A camera head of about 0.2 kg turns 185 degrees each way on this hollow shaft. Heights are along the pan axis, from the underside of the plate that carries the bearing housing.

- Two ball bearings, 17 x 26 x 5, inner rings 19.9 outside: one from -18 to -13, one from -3 to 2. They must be held on the shaft.
- Screw heads on the plate, on a 37 circle, reach up to 3.7.
- A gear 6 mm thick sits at height 10, with a 12 mm centre hole. It and the camera's yoke above share four M3 screws on a 19 mm square.
- From below, a slip ring's rotor, 7.8 mm thick, reaches up to -13. The slip ring's fixed flange lies under the shaft's end, with its top at -22, and the shaft must not touch it. The rotor's wires go on upwards. The shaft must turn the rotor without pushing it sideways.
- Torque 0.2 N m at most; dry.
- 20 a year.

Everything here is round about one axis, so the shaft is turned from 6061 bar, and the four M3 holes are drilled afterwards. With 0.2 N m to carry, the sizes come from the neighbours, not from strength.

The journal is 16.98 mm, so the bearings slide on. Above it a shoulder of 19.5 mm touches only the upper inner ring. A circlip in a 16.2 mm groove below the lower bearing holds the shaft in.

The flange is 36 mm wide, for the 19 mm screw square, and 4 mm thick. Its underside is at 6, clear of the screw heads. A pilot of 11.95 mm, 4 high, centres the gear.

The 9 mm bore leaves 0.6 mm round the rotor and lets the wires through. At the bottom it widens to 11 mm for 3 mm, to hold an O-ring that grips the rotor. The rubber turns it but gives way sideways. The shaft ends at -21, 1 mm above the slip ring's flange.

The model, in CadQuery:

```python
"""Pan spindle."""

import cadquery as cq

EDGE = 0.5
SLIP = 0.02  # play of the bearings' inner rings on the journal, about g6
THIN = 2
B6803 = (17, 26, 5, 19.9)
TILT_Z = 434
HEAD_Z = TILT_Z - 45
HOUSING_LONG = 22
HOUSING_RECESS = 4
SPINDLE_BORE, SPINDLE_FLANGE, SPINDLE_FLANGE_THICK, SPINDLE_PILOT, SPINDLE_BOLTS = 9, 36, 4, 12, 19
SPINDLE_GROOVE, SPINDLE_SLOT = 16.2, 1.1
GEAR_Z = HEAD_Z + 10
ROTOR_SEAT = (11, 3)


def half_section(outside, inside):
    """Half the section of a turned piece. outside, inside: (diameter, from z, to z), rising in z."""
    points = [(d / 2, z) for d, *ends in outside for z in ends]
    points += [(d / 2, z) for d, *ends in inside for z in ends][::-1]
    return cq.Workplane("XZ").polyline(points).close()


LOWER_BEARING = HOUSING_RECESS - HOUSING_LONG  # its underside, from the head plate's
SPINDLE_CLIP = LOWER_BEARING - SPINDLE_SLOT - 0.1

top = GEAR_Z - HEAD_Z
groove, end, flange = SPINDLE_CLIP, 1 - HOUSING_LONG, top - SPINDLE_FLANGE_THICK
journal, seat = B6803[0] - SLIP, end + ROTOR_SEAT[1]
steps = [(journal, end, groove), (SPINDLE_GROOVE, groove, groove + SPINDLE_SLOT), (journal, groove + SPINDLE_SLOT, THIN), (B6803[3] - 0.4, THIN, flange),
         (SPINDLE_FLANGE, flange, top), (SPINDLE_PILOT - 0.05, top, top + 4)]
spindle = (
    half_section(steps, [(ROTOR_SEAT[0], end, seat), (SPINDLE_BORE, seat, top + 4)])
    .revolve(360, (0, 0, 0), (0, 1, 0))
    .faces("<Z or >Z").edges().chamfer(EDGE)
    .copyWorkplane(cq.Workplane("XY", origin=(0, 0, top)))
    .rarray(SPINDLE_BOLTS, SPINDLE_BOLTS, 2, 2)
    .hole(3)
)

result = spindle
```
